This plate closes the underside of a welded circuit-breaker housing 578 mm wide, from a rear lip at y −64 to the front at y 310 (x from the middle, y forward from the row of poles); side plates and partitions are welded to it, and two 12 mm cover posts need a seat on its front at x ±230, 42 mm above its underside. Poles stand above it at x 0 and ±210. Each has four M10 bolts with 23 mm washers on 100 x 96 mm to reach from below, a buffer with an M6 stud on its axis, a lever 22.5 mm wide (29 over its front pin) offered up at y 22 to 215, and two pins, 29 mm long at y 0 and 41 mm long at y 71, both passed in by hand at y 0. A truck bolts on below with M10 at x ±268, y 0 and 215, into weld nuts DIN 929 on the floor's upper face. A 10 mm rod passes at (122, 168), a 20 mm wide foot at x −101.5 to −83, y 158 to 178, and a 22 mm cable grommet at (−243, 218). Indoor use; 1,500 a year.

The floor has to tie the housing together and still let a fitter work through it. I cut it by laser from 4 mm S235, which welds well, and the large openings come in the same cut.

One fold gives a front lip 53 mm high, which stiffens the edge and seats the cover posts. Its upper part is set back 10 mm at both ends.

Each pole gets a slot from y 20 to 242. It is 23 mm wide for the lever and opens to 35 mm from y 110 on, so that the front pin's head and clip pass too. Beside each pole axis a 48 x 56 mm hole lets two fingers in with the pins. The pole bolts get 24 mm holes, which let their 23 mm washers through.

The truck bolts' four holes are 12.5 mm, to take the collars of their weld nuts. An 11 mm clearance hole would be 1.5 mm too small for the collars, and the nuts would not sit down on the plate to be welded. The buffers' M6 threads are tapped straight into the plate. The rod gets 11 mm, the foot a 32 x 24 mm window.

The model, in build123d:

```python
"""Housing floor. x and y are the brief's; its underside lies on z = 47."""

from math import atan2, cos, degrees, radians, sin
from build123d import *

def polar(centre, radius, angle):
    return centre[0] + radius * cos(radians(angle)), centre[1] + radius * sin(radians(angle))


def heading(start, end):
    return degrees(atan2(end[1] - start[1], end[0] - start[0]))


SIDES = (1, -1)
CLEAR = {3: 3.4, 4: 4.5, 5: 5.5, 6: 6.6, 8: 9, 10: 11, 12: 13, 16: 17}
THROUGH = 800
POLE_PITCH = 210
POLE_X = (-POLE_PITCH, 0, POLE_PITCH)
SHELL_X = 289
PLATE_T = 4
PLATE_R = 4
BASE_Z = 47
FRONT_Y = 310
FLOOR_Y, LIP_END_Z = -64, (69, 467)
LOWER_LIP_Z = 100
LIP_NOTCH = 10
LEVER_SLOT_Y, HAND_HOLE, HAND_HOLE_X, KEY_HOLE_D = (20, 242), (48, 56), 43, 24  # in the floor
WALL_REAR_Y = 110
TRUCK_BOLTS = [(s * 268, y) for s in SIDES for y in (0, 215)]
NUT_COLLAR_D = 12.5  # collar of a weld nut DIN 929 M10, which enters the plate
LOCK_X = 122
FOOT_BOLTS = [(a * 50, b * 48) for a in SIDES for b in SIDES]
MAIN = (168, 168)
BLADE_T, CHEEK_T, FORK_GAP = 10, 6, 10.5
FORK_W = FORK_GAP + 2 * CHEEK_T
SIDE_PLAY = (FORK_GAP - BLADE_T) / 2
WIDE_GRIP = FORK_W + 2 * (SIDE_PLAY + CHEEK_T)
BLOCKER_X = -85
BLOCKER_T = 4
BLOCKER_HOLE = (32, 24)
GROMMET_HOLE = 22
FLOOR_PASS = (-243, 218)


def side(x):
    """The plane across x; it is drawn on in (y, z) and faces +x."""
    return Plane.YZ.offset(x)


def level(z):
    return Plane.XY.offset(z)


def outline(corners):
    """A face through corners (u, v) or (u, v, radius)."""
    with BuildSketch() as sketch:
        with BuildLine():
            Polyline(*[c[:2] for c in corners], close=True)
        make_face()
        for u, v, radius in (c for c in corners if len(c) == 3):
            fillet(sketch.vertices().sort_by_distance((u, v, 0))[0], radius)
    return sketch.face()


def sheet_faces(line, thickness, radius):
    """Corners of both faces of a bent sheet whose metal lies to the left of the line."""
    ways = [heading(a, b) for a, b in zip(line, line[1:])]
    near, far = [line[0]], [polar(line[0], thickness, ways[0] + 90)]
    for corner, before, after in zip(line[1:], ways, ways[1:]):
        turn = (after - before + 180) % 360 - 180
        near.append((*corner, radius + thickness * (turn > 0)))
        far.append((*polar(corner, thickness / cos(radians(turn / 2)), before + turn / 2 + 90), radius + thickness * (turn < 0)))
    return near + [line[-1]], far + [polar(line[-1], thickness, ways[-1] + 90)]


def folded(line, thickness, radius=None):
    """The section of a bent sheet; the inside radius is one thickness unless given."""
    near, far = sheet_faces(line, thickness, radius or thickness)
    return outline(near + far[::-1])


def prism(face, plane, length, mode=Mode.ADD):
    extrude(plane * face, amount=length, dir=plane.z_dir, mode=mode)


def rounds(plane, spots, diameter, length, mode=Mode.ADD):
    """Cylinders that stand on a plane; a negative length goes behind it."""
    with BuildSketch(plane) as sketch:
        with Locations(*spots):
            Circle(diameter / 2)
    extrude(sketch.sketch, amount=length, dir=plane.z_dir, mode=mode)


def holes(plane, spots, diameter, depth=None):
    """Holes from a plane along its normal, or right through."""
    rounds(plane if depth else plane.offset(-THROUGH), spots, diameter, depth or 2 * THROUGH, Mode.SUBTRACT)


def block(xs, ys, zs, mode=Mode.ADD):
    with Locations((sum(xs) / 2, sum(ys) / 2, sum(zs) / 2)):
        Box(*(abs(b - a) for a, b in (xs, ys, zs)), mode=mode)


def outboard(x):
    return 1 if x >= 0 else -1


POLE_BOLTS = [(x + u, v) for x in POLE_X for u, v in FOOT_BOLTS]


def lip_notches(zs):
    for s in SIDES:
        block((s * SHELL_X, s * (SHELL_X - LIP_NOTCH)), (FRONT_Y - PLATE_T, FRONT_Y), zs, Mode.SUBTRACT)


with BuildPart() as part:
    prism(folded([(FLOOR_Y, BASE_Z), (FRONT_Y, BASE_Z), (FRONT_Y, LOWER_LIP_Z)], PLATE_T, PLATE_R), side(-SHELL_X), 2 * SHELL_X)
    lip_notches((LIP_END_Z[0], LOWER_LIP_Z))
    with BuildSketch(level(BASE_Z)):
        with Locations(*[(x, sum(LEVER_SLOT_Y) / 2) for x in POLE_X]):
            Rectangle(FORK_W + 2 * SIDE_PLAY, LEVER_SLOT_Y[1] - LEVER_SLOT_Y[0])
        with Locations(*[(x, (WALL_REAR_Y + LEVER_SLOT_Y[1]) / 2) for x in POLE_X]):
            Rectangle(WIDE_GRIP, LEVER_SLOT_Y[1] - WALL_REAR_Y)
        with Locations(*[(x - outboard(x) * HAND_HOLE_X, 0) for x in POLE_X]):
            RectangleRounded(*HAND_HOLE, PLATE_R)
        with Locations((BLOCKER_X + BLOCKER_T - BLOCKER_HOLE[0] / 2, MAIN[0])):
            RectangleRounded(*BLOCKER_HOLE, PLATE_R)
    extrude(amount=PLATE_T, mode=Mode.SUBTRACT)
    for spots, diameter in ((POLE_BOLTS, KEY_HOLE_D), (TRUCK_BOLTS, NUT_COLLAR_D), ([(x, 0) for x in POLE_X], 6), ([(LOCK_X, MAIN[0])], CLEAR[10]),
                            ([FLOOR_PASS], GROMMET_HOLE)):
        holes(level(BASE_Z), spots, diameter, PLATE_T)

result = part.part
```
